Please design the hub on which a robot's rocking arm swings. The arm is S355 plate, 15 thick, with a hole of 35.2, and the hub is welded into it.

Measure along the pivot axis from the inner of two fixed lugs. Their facing sides lie at 0 and 88, and the arm fills 29.5 to 44.5. A fixed 20 mm pin runs through both lugs. Two dry flanged bushes, 20 bore, 23 outside, 16.5 long with a flange of 1.5, go in from the ends and take both the turning and the end thrust. Leave about 1 mm of play in all.

Motion is 4° each way over uneven floor. The pivot carries up to 3.5 kN, when the robot's load lies far back, and because the drive wheel stands outboard of the arm, this load acts at 62. No one will grease it. We need 300 a year.

The lugs leave 88. Two flanges take 3 and the play 1, so the tube is 84 long. Its outside is 35, to slip into the arm's hole for welding, and its bore is 23 H7 for the bushes. S355 matches the arm and welds without fuss.

That leaves a wall of 6. The load acts nearer the outer lug, so that bush carries about 75% of 3.5 kN, or 2.6 kN. Over 20 x 16.5 this is 7.9 MPa, light for a dry bush at such a slow swing. Bending beside the arm is 2.6 kN x 35 mm on 3,420 mm³, about 27 MPa. The thick wall is there for the weld, which would pull a thin tube out of round.

Even so the bore moves a little in welding. The tube is drilled from bright bar and cut to length on the lathe, and reamed right through after welding, so that both bushes lie in line. Chamfers of 0.8 lead them in.

The model, in FreeCAD:

```python
"""Pivot tube. z = 0 is its inner end, which lies 2 from the inner lug when the play is shared evenly."""

import FreeCAD as App
import Part
from FreeCAD import Vector

LUG_T, LUG_X = 8, (164, 260)  # thickness of the lugs, and their middles measured from the robot's middle
TUBE_D = 35
TUBE_BORE = 23
BUSH_FLANGE = 1.5
TUBE_L = LUG_X[1] - LUG_X[0] - LUG_T - 2 * BUSH_FLANGE - 1


def ring(outer, inner, high, edge=0):
    body = Part.makeCylinder(outer / 2, high)
    body = body.cut(Part.makeCylinder(inner / 2, high + 2, Vector(0, 0, -1)))
    if edge:
        body = body.makeChamfer(edge, [e for e in body.Edges if isinstance(e.Curve, Part.Circle)])
    return body


tube = ring(TUBE_D, TUBE_BORE, TUBE_L, 0.8)  # H7 for ISO 3547 bushes

result = tube
Part.show(result)
```
